Your part goes under the rim of a polypropylene basin and makes eight screws clamp the whole rim evenly against a sponge seal above it.

Take the rim's centre as datum, x across, y along. The rim is 160 x 216 mm outside and 2.6 mm thick. Below it the basin's wall starts 60 mm from the centre in x and 88 mm in y, with R22 corners on the inside; wall and blend take up the first 4 mm outside that line. M4 screws come down through steel sleeves at x = -73, 0 and 73 and y = -101, 0 and 101, except the centre. They reach 4.6 mm below the rim. No nut can be held there, so the threads are yours.

The seal pushes down with 0.9 N per mm of rim. Disinfectant drips on everything. 100 a year.

Left alone, the plastic rim would bend away from the seal between screws 101 mm apart, and more as it creeps, and the sponge would lose its squeeze. A stiff ring under it spreads the clamping, and can hold the threads too.

I choose 316 stainless, 3.04 mm thick, for the disinfectant. It is laser cut in one closed piece and tapped M4 at the eight places, with a little over four turns in each. The screws come through by about 1.5 mm.

The inner edge stands 6 mm outside the basin's mouth, so it clears the wall and its blend by 2 mm. The outer edge stays 1 mm inside the rim. That leaves a band 13 mm wide. Over the longest span it bends by 0.9 × 101⁴ / (384 × 193,000 × 30.4) = 0.04 mm if the screws hold its slope, and five times as much if they don't. Either way the seal hardly notices.

The part in build123d (millimetres):

```python
"""Basin ring. Backs the flange all round, and holds the screws' threads.

The rim's centre lies at x = 0, y = -94 here, and the ring's underside on z = 0.
"""

from build123d import *

STEEL_T = 3.04
BASIN = (60, -182, -6, 22)
BASIN_FLANGE = 20
BASIN_SCREWS = [(x, y) for x in (-73, 0, 73) for y in (-195, -94, 7) if (x, y) != (0, -94)]
BASIN_RING_GAP = 6
CUT = Mode.SUBTRACT


def rounded_box(half, front, back, radius, inset=0, x=0):
    with BuildSketch() as sketch:
        with Locations((x, (front + back) / 2)):
            RectangleRounded(2 * (half - inset), back - front - 2 * inset, radius - inset)
    return sketch.sketch


def drilled(points, diameter):
    """Round holes for a plate's sketch."""
    with BuildSketch() as holes:
        with Locations(*points):
            Circle(diameter / 2)
    return holes.sketch


def flange_ring(gap, hole):
    """The basin's flange from that gap round its room outward, with the screws' holes."""
    half, front, back, _ = BASIN
    with BuildSketch() as ring:
        add(rounded_box(half + BASIN_FLANGE - 1, front - BASIN_FLANGE + 1, back + BASIN_FLANGE - 1, 4))
        add(rounded_box(*BASIN, -gap), mode=CUT)
        add(drilled(BASIN_SCREWS, hole), mode=CUT)
    return ring.sketch


with BuildPart() as ring:
    extrude(flange_ring(BASIN_RING_GAP, 4), STEEL_T)

result = ring.part
```
